In the forearm of a small robot arm, this part joins the elbow servo's bracket to the fork that carries the wrist. Taking the elbow axis as datum with the forearm level, the bracket offers a flat face 15 mm below the axis, with four M3 holes on a 14 mm circle centred 21 mm ahead, and ends 39.5 mm ahead; the fork's flat web stands upright 46 mm ahead, with the same pattern centred level with the axis. An elbow stall puts 1.44 N m through the joint, bending it up or down, and the yearly need is 2,000.

The two faces stand at right angles, so one bent strip does the job: 2 mm 5052-H32, laser-cut, bent once on the brake and anodised. At 2,000 a year a die is not worth making.

The long leg lies under the servo bracket's face, with its hole pattern 25 mm from the outer corner. The short leg stands against the fork's web, its pattern 17 mm up. The short leg's inner face is 44 mm from the elbow axis, which leaves 4.5 mm to the end of the servo bracket, enough for 2.4 mm screw heads.

The strip is 25 mm wide with round ends about each pattern. A stall bends it across its thin way. Through the hole nearest the bend 21.8 mm of width is left, so 1,440 N mm / (21.8 × 2² / 6) gives about 100 MPa, roughly half the alloy's yield.

The model, in CadQuery:

```python
"""L bracket. The outer corner is the y axis; the long leg runs along -x and the short one along +z."""

import cadquery as cq

SHAFT_OFFSET = 10.5  # from the middle of the servo's case to its shaft; also the step between the servo bracket's hole patterns
HORN_CIRCLE = 14
SHEET = 2
M3_HOLE = 3.2
EYE_D = 7.6
BEND_R = SHEET  # the least that this alloy takes without cracking
SEAT = 15
STRAP_W = 25
L_REACH = 46  # from the elbow axis to the forearm's web

L_LONG, L_SHORT = L_REACH - 2 * SHAFT_OFFSET, SEAT + SHEET


def strap_end(plane, length, width, eye):
    """A round-ended strap along +x with a horn pattern at the origin."""
    return (
        cq.Workplane(plane)
        .moveTo(length, -width / 2)
        .lineTo(length, width / 2)
        .lineTo(0, width / 2)
        .threePointArc((-width / 2, 0), (0, -width / 2))
        .close()
        .moveTo(0, 0)
        .circle(eye / 2)
        .polarArray(HORN_CIRCLE / 2, 0, 360, 4)
        .circle(M3_HOLE / 2)
        .extrude(3 * STRAP_W, both=True)
    )


outer_r = BEND_R + SHEET
bracket = (
    cq.Workplane("XZ")
    .moveTo(-L_LONG - STRAP_W, 0)
    .lineTo(-outer_r, 0)
    .tangentArcPoint((outer_r, outer_r))
    .lineTo(0, L_SHORT + STRAP_W)
    .lineTo(-SHEET, L_SHORT + STRAP_W)
    .lineTo(-SHEET, outer_r)
    .tangentArcPoint((-BEND_R, -BEND_R))
    .lineTo(-L_LONG - STRAP_W, SHEET)
    .close()
    .extrude(STRAP_W, both=True)
)

long_end = cq.Plane(origin=(-L_LONG, 0, 0), xDir=(1, 0, 0), normal=(0, 0, 1))
short_end = cq.Plane(origin=(0, 0, L_SHORT), xDir=(0, 0, -1), normal=(1, 0, 0))
bracket = bracket.intersect(strap_end(long_end, L_LONG + 1, STRAP_W, EYE_D))
bracket = bracket.intersect(strap_end(short_end, L_SHORT + 1, STRAP_W, EYE_D))

result = bracket
```
